A pool robot's knob works a reed switch through the wall of a sealed box. This part hangs the magnet from the knob. Origin: knob axis at the deck's seat, z up.

- Knob stem: 7.3 mm round with flats 6.0 apart at z −10, tapering by 0.6° a side to its end at z −17, with a pilot for an ST2.9 screw in its end.
- Magnet: 20 × 6 × 6 mm, poles at its ends, centred 11 mm from the axis and lying square to that radius.
- The box's top is at z −56.5. The switch lies under it on the axis, so the magnet should hang low.
- Travel: a quarter turn, from +x to +y. Fixed stops have faces at y −12.4 (x 12 to 13.6) and at x −12.4 (y 12 to 13.6), from z −16 up.
- A spring of 14 mm outside diameter, round the axis, presses down at z −10 with 12 N.
- Flooded with chlorinated water.
- 20,000 a year.

The carrier must not disturb the field, so it is plastic: moulded ABS, which is stiff enough for 12 N and a finger's push.

A deep arm reaches down to z −54, leaving 2.5 mm over the box. The magnet's pocket is open at the top and runs the arm's whole depth, so one straight core forms it and the magnet drops to the bottom, where it can be potted. With a 1.8 mm floor the magnet hangs 4.3 mm above the box.

The arm is 24.7 mm long at its top, so its ends meet the stops at 12.4 mm. No separate stop lug is needed. An 18 mm disc gives the spring a seat. Below it a hub takes the stem in a socket 7 mm deep and 6.1 mm between its flats, with a 2 mm floor for the screw to pull against.

The part in CadQuery (millimetres):

```python
"""Magnet carrier. The magnet lies across the reed switch at 0, and along it after a quarter turn."""

from math import radians, sqrt, tan
import cadquery as cq

LEAST_DRAFT = 0.6
SMALL_HOLE = 3.2
STEM_D = 7.5
STEM_FLATS = 6
STEM_GRIP = 7
MAGNET = (6, 20, 6)
MAGNET_X = 11
CARRIER_Z = (-10, -54)
CARRIER_WALL = 1.8


def lean(length, angle=LEAST_DRAFT):
    return abs(length) * tan(radians(angle))


def carrier_half(size):
    """Half the magnet carrier's arm at its top, across a size of the magnet."""
    return size / 2 + 0.1 + CARRIER_WALL + lean(CARRIER_Z[0] - CARRIER_Z[1])


def pocket_width(size):
    """The magnet pocket's width at its top, across a size of the magnet."""
    return size + 0.2 + 2 * lean(pocket_depth)


top, bottom = CARRIER_Z
hub_end = top - STEM_GRIP - 2
pocket_depth = top - bottom - CARRIER_WALL

flange = cq.Workplane("XY", origin=(0, 0, top)).circle(18 / 2).extrude(-2)
hub = (
    cq.Workplane("XY", origin=(0, 0, top - 2))
    .circle(12.6 / 2)
    .extrude(hub_end - (top - 2), taper=LEAST_DRAFT)
)

arm_outline = (
    cq.Sketch()
    .rect(2 * carrier_half(MAGNET[0]), 2 * carrier_half(MAGNET[1]))
    .vertices()
    .fillet(2)
)
arm = (
    cq.Workplane("XY", origin=(MAGNET_X, 0, top))
    .placeSketch(arm_outline)
    .extrude(bottom - top, taper=LEAST_DRAFT)
)
pocket = (
    cq.Workplane("XY", origin=(MAGNET_X, 0, top))
    .rect(pocket_width(MAGNET[0]), pocket_width(MAGNET[1]))
    .extrude(-pocket_depth, taper=LEAST_DRAFT)
)

stem_r = STEM_D / 2
flat_y = (STEM_FLATS + 0.1) / 2
flat_x = sqrt(stem_r**2 - flat_y**2)
stem = (
    cq.Workplane("XY", origin=(0, 0, top))
    .moveTo(-flat_x, -flat_y)
    .lineTo(flat_x, -flat_y)
    .threePointArc((stem_r, 0), (flat_x, flat_y))
    .lineTo(-flat_x, flat_y)
    .threePointArc((-stem_r, 0), (-flat_x, -flat_y))
    .close()
    .extrude(-STEM_GRIP, taper=LEAST_DRAFT)
)
screw_hole = (
    cq.Workplane("XY", origin=(0, 0, top))
    .circle(SMALL_HOLE / 2)
    .extrude(hub_end - top)
)

result = flange.union(hub).union(arm).cut(pocket).cut(stem).cut(screw_hole)
```
